A generator's body is held at its back by two M5 screws, and this piece carries them down to a 143 mm wide steel base plate, to which it is welded. With the top of the base as datum, the screws sit 45.2 mm up and 48.8 mm either side of the centreline; welding can shift them by 0.7 mm. A cable gland, 22 mm across its corners, passes through the same plane on the centreline, 53 mm up, and must stay clear. Worst loads are a torque of 45 N m about the shaft and a 250 N push square to the piece at screw height. Outdoor use; 4,000 a year.

All the interfaces lie in one plane, so a flat 4 mm plate of S235, laser cut, does the job and welds to the base along its full 143 mm. Bare S235 rusts outdoors, so plate and base are painted once they are welded. The screw holes and the faces clamped round them are masked: a coat of 0.08 mm in the holes would leave an M5 screw only 0.67 mm all round, and paint under the screws would creep and let them slacken. Any bare steel still showing is touched up once the screws are tight.

If this piece takes the whole push, the moment at the weld is 250 x 45.2 = 11.3 N m. The section there is 143 x 4² / 6 = 381 mm³, so the stress is 30 MPa. The torque adds 45 / 0.0976 = 461 N up at one screw and down at the other, in the plate's own plane, where it is stiff.

Each screw has an ear of 15 mm radius, and the sides run straight from the ears to the ends of the weld. The holes are 6.5 mm, which gives an M5 screw 0.75 all round for the weld scatter. Between the ears I cut a saddle of 50 mm radius. Its lowest point is 34.5 mm up, which leaves 7.5 mm under the gland's corners.

The model, in FreeCAD:

```python
"""Rear upright, drawn lying flat: y runs up from the top of the base, and z through the plate.

AXIS_HIGH is the shaft's height over the underside of the base, which is 4 mm lower.
"""

import math
import FreeCAD as App
import Part
from FreeCAD import Vector

AXIS_HIGH = 98
SCREW_CIRCLE = 138
UPPER, LOWER = (45, 135), (225, 315)  # the body's four screws, in degrees about the shaft; the lower two hold this piece
SCREW_ANGLES = UPPER + LOWER
PLATE = 4
BASE_WIDE = 143
EAR_R = 15  # round the screw
SADDLE_R, SADDLE_DROP, SADDLE_EDGE = 50, 9.5, 5  # the cut-out's centre lies below the shaft
REAR_HOLE = 6.5  # wide enough for the weld scatter
SCREW_OFFSET = SCREW_CIRCLE / 2 * math.sin(math.radians(SCREW_ANGLES[0]))


def polar(radius, angle, z=0):
    return Vector(radius * math.cos(math.radians(angle)), radius * math.sin(math.radians(angle)), z)


lower_edge = PLATE
hole = REAR_HOLE

axis = AXIS_HIGH - lower_edge
ear, heel = Vector(SCREW_OFFSET, axis - SCREW_OFFSET, 0), Vector(BASE_WIDE / 2, 0, 0)
reach = heel - ear
touch = ear + polar(EAR_R, math.degrees(math.atan2(reach.y, reach.x) + math.acos(EAR_R / reach.Length)))  # the side runs into the ear

# the rounding between saddle and ear touches both arcs
saddle = Vector(0, axis - SADDLE_DROP, 0)
span = ear - saddle
from_saddle, from_ear = SADDLE_R + SADDLE_EDGE, EAR_R - SADDLE_EDGE
turn = math.acos((from_saddle**2 + span.Length**2 - from_ear**2) / (2 * from_saddle * span.Length))
angle = math.degrees(math.atan2(span.y, span.x) + turn)
centre = saddle + polar(from_saddle, angle)
saddle_end = saddle + polar(SADDLE_R, angle)
ear_end = ear + (centre - ear) * (EAR_R / from_ear)
outward = (saddle_end - centre) + (ear_end - centre)
edge_middle = centre + outward * (SADDLE_EDGE / outward.Length)

side = [
    Part.LineSegment(heel, touch).toShape(),
    Part.Arc(touch, ear + polar(EAR_R, 45), ear_end).toShape(),
    Part.Arc(ear_end, edge_middle, saddle_end).toShape(),
]
other_side = [e.mirror(Vector(0, 0, 0), Vector(1, 0, 0)) for e in reversed(side)]
base = Part.LineSegment(Vector(-heel.x, 0, 0), heel).toShape()
cut_out = Part.Arc(saddle_end, saddle - Vector(0, SADDLE_R, 0), Vector(-saddle_end.x, saddle_end.y, 0)).toShape()

outline = Part.Wire([base] + side + [cut_out] + other_side)
plate = Part.Face(outline).extrude(Vector(0, 0, PLATE))
for x in (ear.x, -ear.x):
    plate = plate.cut(Part.makeCylinder(hole / 2, PLATE + 2, Vector(x, ear.y, -1)))

result = plate
Part.show(result)
```
